400 a year are needed of a rear wall for the sheet liner round a vacuum oven's insulation. Behind the chamber, a slab of wool must come out for service of the pipe joints; the wool at the sides and on top stays in.
- Datum: the deck's top, on the oven's middle line; x right, z up.
- The removable slab is 278 wide and reaches from the deck to z 353.
- Side wool lies between x 139 and 189 on each side, top wool between z 353 and 403.
- The liner's side walls end in flat flanges, x 189 to 205, with holes for 3.2 rivets at x ±198, z 46, 151 and 331.
- A thin hatch closes the service opening from behind. Its M3 screws, at x ±155, z 101 and 311, are undone many times, with no access to their far ends.
- The oven's rear cover is 10.5 behind the flanges, and its screws reach to within 5.9 of them.

The wall has to hold three sides of wool and let the middle out, so it is a flat arch, open at the bottom. It needs no bends and is laser cut in one piece.

The opening is 292 wide and reaches z 355. That leaves 7 on each side of the slab and 2 above it, so the wool slides out without tearing. The legs, 59 wide, still cover most of the side wool and run out over the liner's flanges to the rivets. The bar across the top is 48.5 high and holds the top wool.

The hatch's screws need threads that last and can't turn. Clinch nuts M3 give them, but their shanks need about 1 mm of sheet to grip, and that sets the thickness. Galvanised DX51D steel needs no paint here, out of sight behind the rear cover.

The lower ends stop 0.5 above the deck, so the wall rests on its rivets and not on an uneven floor.

CAD program (build123d, mm):

```python
"""Liner back. Here z counts from the bench, 159 below the deck's top, and y runs back from the front edge of the oven's cabinet."""

from build123d import *

SIDES = (-1, 1)
CLINCH_HOLE = {3: 4.2, 4: 5.4, 5: 6.4, 6: 8.7}
SKIN_T = 1
DECK_Z = 159
AXIS_Z = 373
BORE_DEPTH = 304
WALL = 2.5
MOUTH_Y = 48
BACK_Y = MOUTH_Y + BORE_DEPTH
BACK_OUT = BACK_Y + WALL
HOOP_W = 277
JACKET = HOOP_W + 1
WOOL_T = 50
RIB_WOOL_T = 10
WOOL_END = BACK_OUT + RIB_WOOL_T
LINER_X = JACKET / 2 + WOOL_T
LINER_Z, LINER_END, LINER_FLANGE = AXIS_Z + LINER_X, WOOL_END + WOOL_T - SKIN_T, 16
LINER_FIX_OUT = 9
RIVET_HOLE = 3.4
LINER_FIX_X = LINER_X + LINER_FIX_OUT
LINER_FIX_ZS = (205, 310, 490)
HATCH_W, HATCH_TOP, HATCH_LAP = JACKET + 14, AXIS_Z + JACKET / 2 + 2, 18  # the opening in the liner's back
HATCH_SCREW_ZS = (260, 470)


def across(y):
    """The x, z plane at depth y; its normal points to the front."""
    return Plane.XZ.offset(-y)


LINER_FIX_XZ = [(s * LINER_FIX_X, z) for s in SIDES for z in LINER_FIX_ZS]
HATCH_SCREW_XZ = [(s * (HATCH_W + HATCH_LAP) / 2, z) for s in SIDES for z in HATCH_SCREW_ZS]

with BuildPart() as part:
    with BuildSketch(across(LINER_END)):
        with Locations((0, (DECK_Z + LINER_Z + 1) / 2)):
            RectangleRounded(2 * (LINER_X + LINER_FLANGE), LINER_Z - DECK_Z, 2)
        with Locations((0, DECK_Z)):
            RectangleRounded(HATCH_W, 2 * (HATCH_TOP - DECK_Z), 5, mode=Mode.SUBTRACT)
        for points, d in ((LINER_FIX_XZ, RIVET_HOLE), (HATCH_SCREW_XZ, CLINCH_HOLE[3])):
            with Locations(*points):
                Circle(d / 2, mode=Mode.SUBTRACT)
    extrude(amount=-SKIN_T)

result = part.part
```
